- Ties a post to a neighbouring cabinet at the foot of a machine frame, and holds the lower edge of a removable cover.
- Joined at each end to a steel plate 120 mm deep × 70 mm high; 920 mm between the plates.
- The plates' M10 bolts sit 38 and 68 mm behind the outer face, 38 mm above the underside. Their heads lie inside the rail, and a spanner must reach them from above; the nuts are inside the post and the cabinet.
- The cover weighs about 7.5 kg. Its lower edge runs 25 mm above the rail's underside, flush with the outer face. It hangs on a hook that starts 14.3 mm behind that face and reaches down to 17 mm above the underside.
- Dry hall, swept floor.
- 20 a year.

This rail needs an open top for the spanner and a front edge for the cover's hook. One strip of 3 mm S235, folded three times, gives both. At 20 a year, laser and press brake need no special tool.

The floor of the section is 120 mm deep, to match the end plates. The back rises to 70 mm, their full height, and stiffens the rail over its 920 mm. The front rises only 23 mm, which leaves 2 mm below the cover, then turns inwards. This return ends 14 mm behind the face, so the hook drops behind it with 0.3 mm to spare and overlaps it by 6 mm in height.

The rail has no holes: the bolts pass through the end plates. It is powder coated after they are welded on.

The part in build123d (millimetres):

```python
"""Short bottom rail."""

import math
from collections import namedtuple
from build123d import *

POST = 120  # side of a post, depth of a rail
DOOR_BAY = 930
THIN = 1.5
THICK = 3
THIN_BEND = 2.5
RETURN = 14  # depth of the returns round every opening, and of the flaps
BOTTOM_H = 70
BOTTOM_LIP = 23
END_PLATE_T = 5
DUCT_AT = (50, 100)
OUTLET = 50
BEAM_HOLE = 13.5
PORT_D, PORT_PITCH = 9.73, 0.907  # G1/8
PITCH = {3: 0.5, 4: 0.7, 5: 0.8, 6: 1, 8: 1.25, 10: 1.5, 12: 1.75, 16: 2, 20: 1.5, 22: 1.5, 25: 1.5, PORT_D: PORT_PITCH}
X = Vector(1, 0, 0)
Z = Vector(0, 0, 1)
RAIL_END = Plane((0, 0, 0), x_dir=-Z, z_dir=X)  # a rail's section: depth, height
Bore = namedtuple("Bore", "at along d depth kind", defaults=["cut"])  # kind: cut, drill, ream, tap, blind ream, blind jig ream, blind tap


def add_holes(bores):
    """Takes the holes out of the part in hand. A blind one is drilled on past its thread or seat."""
    tools = []
    for at, along, d, depth, kind in bores:
        mouth = Plane(at, z_dir=along)
        tools.append(Solid.make_cylinder(d / 2, depth, mouth))
        if kind.startswith("blind"):
            core, more = (d - PITCH[d], 3 * PITCH[d]) if kind == "blind tap" else (d - 0.2, 0.5 if kind == "blind jig ream" else 2)
            tools.append(Solid.make_cylinder(core / 2, more, mouth.offset(depth)))
            tools.append(Solid.make_cone(core / 2, 0, 0.3 * core, mouth.offset(depth + more)))
    add(tools, mode=Mode.SUBTRACT)


def bend_radius(t):
    return THIN_BEND if t == THIN else t


def band(points, t, radius=None):
    """Section of a folded sheet along its middle line."""
    points, sides, middle = [Vector(p) for p in points], [], (radius or bend_radius(t)) + t / 2
    ways = [(b - a).normalized() for a, b in zip(points, points[1:])]
    for side in (t / 2, -t / 2):
        here, edges = points[0] + Z.cross(ways[0]) * side, []
        for corner, before, after in zip(points[1:], ways, ways[1:]):
            back = middle * math.tan(math.radians(before.get_angle(after)) / 2)
            start, end = corner - before * back + Z.cross(before) * side, corner + after * back + Z.cross(after) * side
            edges += [Edge.make_line(here, start), Edge.make_tangent_arc(start, before, end)]
            here = end
        sides.append([*edges, Edge.make_line(here, points[-1] + Z.cross(ways[-1]) * side)])
    caps = [Edge.make_line(p + Z.cross(w) * t / 2, p - Z.cross(w) * t / 2) for p, w in ((points[0], ways[0]), (points[-1], ways[-1]))]
    return Face(Wire([caps[0], *sides[0], caps[1], *sides[1]]))


HALF = THICK / 2


def make_rail(bay, section, holes=(), outlets=(), bolts=()):
    with BuildPart() as rail:
        extrude(RAIL_END * band(section, THICK), amount=bay / 2 - END_PLATE_T, both=True)
        back = [(x, DUCT_AT[1], OUTLET) for x in outlets] + [(x, y, BEAM_HOLE) for x, y in bolts]
        if holes:
            add_holes([*holes, *(Bore((x, y, -POST), Z, d, THICK) for x, y, d in back)])
    return rail.part


bay = DOOR_BAY
lip = BOTTOM_LIP

result = make_rail(bay, [(RETURN, lip - HALF), (HALF, lip - HALF), (HALF, HALF), (POST - HALF, HALF), (POST - HALF, BOTTOM_H)])
```
